Each side of a large drilling machine has an upright wall at the rear that carries the switchgear bulkhead and holds roof, sill and side cover. Points are (distance behind the machine's middle, height above floor), mm.

- Bulkhead flange: M5 at 642; heights 940, 1,270, 1,600, 1,930. It brings 1.1 kN.
- M6 threads: roof (500, 620 and 900; 1,980); sill (965; 520, 610, 700); side cover (750; 2,002.7), (977.7; 1,400), (977.7; 830).
- Foot: steel angle on the bed, 200 long about 780, reaching height 730, to be welded to the outer face.
- Earth: the screws at roof (620; 1,980) and sill (965; 610) each clamp a 12 mm ring lug to the outer face, and bond the wall.
- Cables: 70 mm grommet at (695; 1,140).
- Keep clear: the bed, to (898; 610); the bridge and its moving parts, forward of 600 and below 1,745; the front wall, which ends at 199.
- Side cover's inside: 995 back, heights 435 to 2,020, corner radius 75.
- Indoors; 120 a year.

All joints lie in one plane, so a flat plate does the job: 4 mm S235, laser cut and powder coated after welding. It needs no bends. Powder insulates, so a spot 16 mm across is masked round each of the two earth holes on the outer face.

The outline follows what it must avoid. A column from 620 to 994 carries the bulkhead. A tongue 229 mm high reaches forward over the bridge to 201, 2 mm short of the front wall, to hold the roof. A leg 91 mm wide drops behind the bed to height 436 for the sill, 5 mm clear of the stone. The outer edge stays 1 mm inside the side cover.

The column's lower edge is at 670, so the foot overlaps it by 60 mm for welding.

Load is no issue. The column takes 1,100 / (374 x 4) = 0.7 N/mm² directly. The screws stand 165 mm forward of its middle, so bending adds 1,100 x 165 / (4 x 374² / 6) = 1.9, which makes 2.7 N/mm². Even three times that at the edge of the cable hole, 8 N/mm², is far below the 235 of S235. Each bulkhead screw carries about 275 N. The thickness is there for stiffness. Holes are 5.5 mm for M5 and 6.6 mm for M6, with one 70 mm cable hole.

The model, in build123d:

```python
"""Rear wall."""

import math
from build123d import *

EX, EY, EZ = Vector(1, 0, 0), Vector(0, 1, 0), Vector(0, 0, 1)
CUT = Mode.SUBTRACT
CLEAR = {3: 3.4, 4: 4.5, 5: 5.5, 6: 6.6, 8: 9, 10: 11, 12: 13.5, 16: 17.5, 20: 22}
FRONT = -1000
REAR = 1000
BELLY = 430
APRON_TOP = 750
ROOF = 2025
LEAN, CORNER = 24, 80
POD_WALL = 5
GLUE_LINE = 0.3
POD_BOLT_IN = 17
WALL_T = 4
CHEEK_LOW = 670
BRIDGE_LOW, WALL_SPLIT = 1790, 200
BULKHEAD_Y = 620
BULKHEAD_T = 5
BED_REAR = 898


def grid(xs, ys, zs):
    """Every point with one of the xs, ys and zs; a single number stands for itself."""
    xs, ys, zs = ([v] if isinstance(v, (int, float)) else v for v in (xs, ys, zs))
    return [Vector(x, y, z) for x in xs for y in ys for z in zs]


def facing(point, way, x_dir=None):
    """A place at the point whose z looks that way."""
    return Location(Plane(origin=point, x_dir=x_dir, z_dir=way))


def slope_y(z, inset=0):
    """Where the leaning front, or a plane that far inside it, lies at a height."""
    return FRONT + (z - APRON_TOP) * math.tan(math.radians(LEAN)) + inset / math.cos(math.radians(LEAN))


OFF_SLOPE = (-EY).rotate(Axis.X, -LEAN)
POD_BLOCKS = [(Vector(0, -850, BELLY), EZ), (Vector(0, slope_y(800), 800), -OFF_SLOPE), (Vector(0, slope_y(1700), 1700), -OFF_SLOPE),
              (Vector(0, 60, ROOF), -EZ), (Vector(0, 750, ROOF), -EZ), (Vector(0, REAR, 1400), -EY), (Vector(0, REAR, 830), -EY)]
ROOF_BOLTS = grid(0, (-200, 140, 500, 900, 620), ROOF - 45)
SILL_BOLTS = grid(0, 965, (520, 700, 610))
BULKHEAD_BOLTS = grid(0, BULKHEAD_Y + 22, (940, 1270, 1600, 1930))
POD_BOLTS = [point + inward * (POD_WALL + GLUE_LINE + POD_BOLT_IN) for point, inward in POD_BLOCKS]
UNIT_Y = BULKHEAD_Y + BULKHEAD_T
TRUNKING_ZS = (1140, 1553)
POD_WAY_D = 70
POD_WAY = Vector(0, UNIT_Y + 70, TRUNKING_ZS[0])


def pegs(points, way, d, length, mode=Mode.ADD):
    with Locations([facing(p, way) for p in points]):
        Cylinder(d / 2, length, align=(Align.CENTER, Align.CENTER, Align.MIN), mode=mode)


def drilled(points, out, d, depth):
    """Holes whose mouths lie at the points and look toward out."""
    pegs(points, -out, d, depth, CUT)


def outline(points, radius=0, corners=None):
    """A closed polygon; the corners listed, or all, are rounded."""
    with BuildSketch() as sketch:
        with BuildLine():
            turn = sum(a[0] * b[1] - a[1] * b[0] for a, b in zip(points, points[1:] + points[:1]))
            Polyline(points if turn > 0 else points[::-1], close=True)
        make_face()
        if radius:
            fillet([sketch.vertices().sort_by_distance((*points[k], 0))[0] for k in corners or range(len(points))], radius)
    return sketch.sketch


def prism(sketch, plane, span, mode=Mode.ADD):
    extrude(plane.offset(span[0]) * sketch, amount=span[1] - span[0], dir=plane.z_dir, mode=mode)


def side_view(inset=0, within=None):
    """The enclosure's outline from the side, or the part of it within a polygon."""
    low, top, rear = BELLY + inset, ROOF - inset, REAR - inset
    knee = APRON_TOP - inset * math.tan(math.radians(LEAN / 2))
    with BuildSketch() as sketch:
        add(outline([(FRONT + inset, low), (rear, low), (rear, top), (slope_y(top, inset), top), (FRONT + inset, knee)], CORNER - inset))
        if within:
            add(outline(within, 6), mode=Mode.INTERSECT)
    return sketch.sketch


within = [(WALL_SPLIT + 1, BRIDGE_LOW), (BULKHEAD_Y, BRIDGE_LOW), (BULKHEAD_Y, CHEEK_LOW), (BED_REAR + 5, CHEEK_LOW), (BED_REAR + 5, 0),
          (REAR + 20, 0), (REAR + 20, ROOF + 20), (WALL_SPLIT + 1, ROOF + 20)]
with BuildPart() as wall:
    prism(side_view(POD_WALL + 1, within), Plane.YZ, (0, WALL_T))
    drilled(SILL_BOLTS + ROOF_BOLTS[2:] + POD_BOLTS[4:], -EX, CLEAR[6], WALL_T)
    drilled(BULKHEAD_BOLTS, -EX, CLEAR[5], WALL_T)
    drilled([POD_WAY], -EX, POD_WAY_D, WALL_T)

result = wall.part
```
